At the tip of a desk robot's boom a small tube holds the microphone. A steel gooseneck, 1.8 mm thick, enters its rear end by 3.5 mm and brings a 0.8 mm lead, which is soldered to the capsule before assembly. The capsule, 4 mm across, sits in a soft sleeve 5.1 mm across and 3 mm long whose outer face lies 12 mm from the rear end. A foam windscreen with a 6.5 mm bore is pushed over from the front, and its rear mouth closes to 5.6 mm at 3.5 mm from the rear end. Weight matters, because friction in a swivel some 65 mm away holds the boom with as little as 3 N mm. 20,000 a year, black, handled daily.

With so little friction to hold the boom, the tube should weigh next to nothing. Moulded in black ABS it comes to about 240 mm³, or 0.25 g, and 0.25 g at 65 mm asks under 0.2 N mm.

The rear hole is 1.96 mm wide and 3.5 mm deep, which leaves 0.08 mm a side for glue round the gooseneck. A 1.2 mm hole carries the lead on into a chamber of nearly 4 mm, with room for the solder joints. At the front the bore opens to 5 mm for 3 mm of length, so the soft sleeve is squeezed by 0.1 mm and stops on a shoulder.

Outside, the tube is 6.9 mm across at its open end, 0.4 mm over the foam's bore, which grips it. Behind that it steps down to 5.6 mm, where the foam's mouth closes, and then to 4.2 mm. A shallow groove runs round the collar. All bores open to one end or the other, so plain core pins form them.

CAD program (build123d, mm):

```python
"""Microphone housing."""

from build123d import *

GLUE_GAP = 0.08
ROOT_BORE_R = 0.6
TIP_GRIP = 3.5
STEM_R = 0.9
COLLARS = [(2.1, 1.7), (2.8, 4)]  # radius, and where each ends
COLLAR_GROOVE_Z, COLLAR_GROOVE_W, COLLAR_GROOVE_DEEP = 2.8, 0.6, 0.15
MIC_R, MIC_BORE_R, MIC_L = 3.45, 2.5, 12
CAPSULE_R = 2
BOOT_L = 3


def section(*points):
    """A polygon in the XZ plane, to be revolved."""
    with BuildSketch(Plane.XZ) as sketch:
        with BuildLine():
            Polyline(*points, close=True)
        make_face()
    return sketch.sketch


(neck_r, neck_l), (collar_r, collar_l) = COLLARS
bore = STEM_R + GLUE_GAP
groove = [(collar_r, COLLAR_GROOVE_Z - COLLAR_GROOVE_W / 2), (collar_r - COLLAR_GROOVE_DEEP, COLLAR_GROOVE_Z), (collar_r, COLLAR_GROOVE_Z + COLLAR_GROOVE_W / 2)]
with BuildPart() as housing:
    revolve(section((bore + 0.2, 0), (neck_r - 0.5, 0), (neck_r, 0.5), (neck_r, neck_l), (collar_r - 0.3, neck_l), (collar_r, neck_l + 0.3), *groove, (collar_r, collar_l), (MIC_R - 0.1, collar_l + 0.6), (MIC_R, MIC_L),
                    (MIC_BORE_R + 0.2, MIC_L), (MIC_BORE_R, MIC_L - 0.3), (MIC_BORE_R, MIC_L - BOOT_L), (CAPSULE_R, MIC_L - BOOT_L), (CAPSULE_R - 0.2, TIP_GRIP + 1),
                    (ROOT_BORE_R, TIP_GRIP + 1), (ROOT_BORE_R, TIP_GRIP), (bore, TIP_GRIP), (bore, 0.3)), Axis.Z)

result = housing.part
```
